This panel is the lowest shoe level of a hall cabinet and the roof of an open niche. Measure x from the cabinet's middle, y from its front, z from the panel's underside.

- Side walls face it at x = -580 and +580. They can be drilled on their inner faces only.
- An 18 mm upright, y 22 to 382, supports it from below at x = 0.
- A divider 18 mm thick stands on it at x = 193, y 22 to 382, and brings down 550 N.
- Shoes add 150 N over the whole panel.
- Shut doors have their rear faces at y = 18, with 4 mm pads that must meet the panel's front edge.
- A 3 mm back, front face at y = 382, is to be screwed to it beside seams at x = -199 and +199.
- Its upper face should be 18 mm above its underside. Sag when new: 4 mm at most.
- Joints are closed with hand tools; shoes may be damp.
- Needed: 2,000 a year.

The divider's load decides this panel, since it lands 193 mm from the nearest support. In 18 mm faced MDF, 360 mm deep, the second moment is 360 x 18³/12 = 175,000 mm⁴. As a simple beam to the right wall it would sag 550 x 193² x 387²/(3 x 2,700 x 175,000 x 580) = 3.7 mm. I therefore keep the panel in one piece over the middle support, which brings this to about 2.4 mm before the shoes. With them, the worst place sags about 3 mm.

Each end has two dowels and two cams. The cams enter from the underside, 13.5 deep, so the shoe face stays whole. The divider gets two dowels from above and two countersunk screws from below; the upright needs only dowels.

Six 2 mm pilots in the rear edge take the back's screws, four of them 30 mm from the seams. The board is routed underside up, then turned over for the divider's two dowel holes, and its edges are bored in a jig. A 1 mm ABS band covers the front edge, where the door pads land.

CAD program (CadQuery, mm):

```python
"""Floor."""

import cadquery as cq

WIDTH = 1200
T = 18
BAND = 1  # thickness of the ABS edge band
OVERHANG = 2  # of top and bottom past the sides
SETBACK = 22  # of what lies behind the doors
INNER = WIDTH / 2 - OVERHANG - T
BACK_Y = 382
BACK_T = 3
SEAM_X = 199
SEAM_SCREW = 30  # from a seam to the screws beside it
BACK_SCREW_X = [s * x for s in (-1, 1) for x in (SEAM_X - SEAM_SCREW, SEAM_X + SEAM_SCREW, 490)]  # in the rear edge
DOOR_GAP = 2
DOOR_W = (2 * INNER - 4 * DOOR_GAP) / 3
DIVIDER_X = (DOOR_W + DOOR_GAP) / 2
FIXING_Y, DOWEL_Y = (110, 310), (78, 342)
DOWEL_D = 8
DOWEL_L = 30
DOWEL_IN_FACE = 10
CAM_D, CAM_REACH, CAM_FOOT = 15, 34, 4.5  # cam connector 15/34; its foot lies above the bolt's axis
BOLT_HOLE_D = 8
SCREWS = {  # diameter, length, pilot, clearance
    "Carcass screw": (5, 50, 3.5, 5.5),
    "Back screw": (3, 20, 2, 3.5),
}
SIDES = (-1, 1)

# The blank, cut short where it is banded
floor = cq.Workplane("XY", origin=(0, SETBACK + BAND, 0)).box(
    2 * INNER, BACK_Y - SETBACK - BAND, T, centered=(True, False, False)
)

underside = cq.Workplane("YX")  # faces down; its points are (y, x)

# Dowels and cam connectors at both ends
for s in SIDES:
    end = cq.Workplane(cq.Plane(origin=(s * INNER, 0, T / 2), xDir=(0, 1, 0), normal=(s, 0, 0)))
    floor = (
        floor.copyWorkplane(end)
        .pushPoints([(y, 0) for y in DOWEL_Y])
        .hole(DOWEL_D, DOWEL_L - DOWEL_IN_FACE + 2)
        .copyWorkplane(underside)
        .pushPoints([(y, s * (INNER - CAM_REACH)) for y in FIXING_Y])
        .hole(CAM_D, T / 2 + CAM_FOOT)
        .copyWorkplane(end)
        .pushPoints([(y, 0) for y in FIXING_Y])
        .hole(BOLT_HOLE_D, CAM_REACH - CAM_D / 4)
    )

# Main divider: dowels from above, screws from below
screw_d, _, _, clearance = SCREWS["Carcass screw"]
floor = (
    floor.copyWorkplane(cq.Workplane("XY", origin=(0, 0, T)))
    .pushPoints([(DIVIDER_X, y) for y in DOWEL_Y])
    .hole(DOWEL_D, DOWEL_IN_FACE)
    .copyWorkplane(underside)
    .pushPoints([(y, DIVIDER_X) for y in FIXING_Y])
    .cskHole(clearance, 2 * screw_d, 90)
)

# Niche divider: dowels from below
floor = (
    floor.copyWorkplane(underside)
    .pushPoints([(y, 0) for y in DOWEL_Y])
    .hole(DOWEL_D, DOWEL_IN_FACE)
)

# Pilot holes for the back
_, length, pilot_d, _ = SCREWS["Back screw"]
floor = (
    floor.copyWorkplane(cq.Workplane("ZX", origin=(0, BACK_Y, 0)))
    .pushPoints([(T / 2, x) for x in BACK_SCREW_X])
    .hole(pilot_d, length - BACK_T + 0.5)
)

result = floor
```
